- Carries up to 24 A from a ring lug on a power supply's front to its circuit board.
- Datum: axis of the M4 lug screw (z, outward), z = 0 on the insulating block's platform; y up.
- The lug, up to 9 wide, is clamped against this piece by the M4 screw, whose nut lies behind the platform.
- Block: cell 9.2 wide between barriers. A slot 8.7 wide, y -6.2 to -4.8, leads back to the block's rear face at z -6; its upper edge is chamfered 0.6 at the platform, to clear a bend.
- Board: top face at y -6.1, front edge at z -12; an M3 screw clamps the piece to it at z -17.
- It must stay in the block while the screws are out.
- 100,000 a year, two per unit.

Two screwed joints at right angles make this an L of strip, 8.4 x 1.2 mm. It is stamped and bent in a progressive die, then tumbled and tinned for steady contact.

Copper would conduct better, but brass is enough. The path is about 22 mm long with 10 mm² of section, roughly 0.14 milliohm, so 24 A loses 0.08 W. At the 4.3 mm screw hole 4.9 mm² remains, which gives 4.9 A/mm².

The front leg lies on the platform and shuts the nut in behind it. The bend has a 1.0 mm inner radius. The tail passes through the slot and lies flat on the board, where a 3.5 mm hole gives the M3 screw some play for tolerances.

Once the piece is in the block, a tool ploughs up a lug 5 mm wide and 0.6 mm high from the tail's underside, against the block's rear face. That staking holds it with no extra fastener.

The model, in CadQuery:

```python
"""Terminal. The screw's axis is z, and z = 0 lies on the block's platform."""

import cadquery as cq

BLOCK_Z = 15.7
PLATFORM = 3
BLOCK_BACK = 3
TERMINAL_SHEET, TERMINAL_BEND, TERMINAL_WIDTH = 1.2, 1.0, 8.4
TAIL_Y, TAIL_END = 14, 4  # each tail is screwed down on the main board
BOARD_Z, BOARD_THICK = 8, 1.6
BOARD_TOP = BOARD_Z + BOARD_THICK
FREE_HOLE = 3.5
TERMINAL_DROP = BLOCK_Z - BOARD_TOP

staked = True

t, back, bolt = TERMINAL_SHEET, -PLATFORM - BLOCK_BACK, -PLATFORM - TAIL_Y

terminal = (
    cq.Workplane("YZ")
    .polyline([
        (TERMINAL_WIDTH / 2, 0),
        (TERMINAL_WIDTH / 2, t),
        (-TERMINAL_DROP, t),
        (-TERMINAL_DROP, bolt - TAIL_END),
        (t - TERMINAL_DROP, bolt - TAIL_END),
        (t - TERMINAL_DROP, 0),
    ])
    .close()
    .extrude(TERMINAL_WIDTH / 2, both=True)
)
terminal = terminal.edges(cq.selectors.NearestToPointSelector((0, t - TERMINAL_DROP, 0))).fillet(TERMINAL_BEND)
terminal = terminal.edges(cq.selectors.NearestToPointSelector((0, -TERMINAL_DROP, t))).fillet(TERMINAL_BEND + t)

terminal = terminal.cut(cq.Workplane("XY").circle(4.3 / 2).extrude(t))
terminal = terminal.cut(
    cq.Workplane("XZ", origin=(0, -TERMINAL_DROP, bolt)).circle(FREE_HOLE / 2).extrude(-t)
)

if staked:  # a lug is ploughed up against the block's back
    lug = (
        cq.Workplane("XY")
        .box(5, 0.6, 0.7, centered=(True, False, False))
        .translate((0, -TERMINAL_DROP - 0.6, back - 0.7))
    )
    groove = (
        cq.Workplane("XY")
        .box(5, 0.35, 1.2, centered=(True, False, False))
        .translate((0, -TERMINAL_DROP, back - 1.9))
    )
    terminal = terminal.union(lug).cut(groove)

result = terminal
```
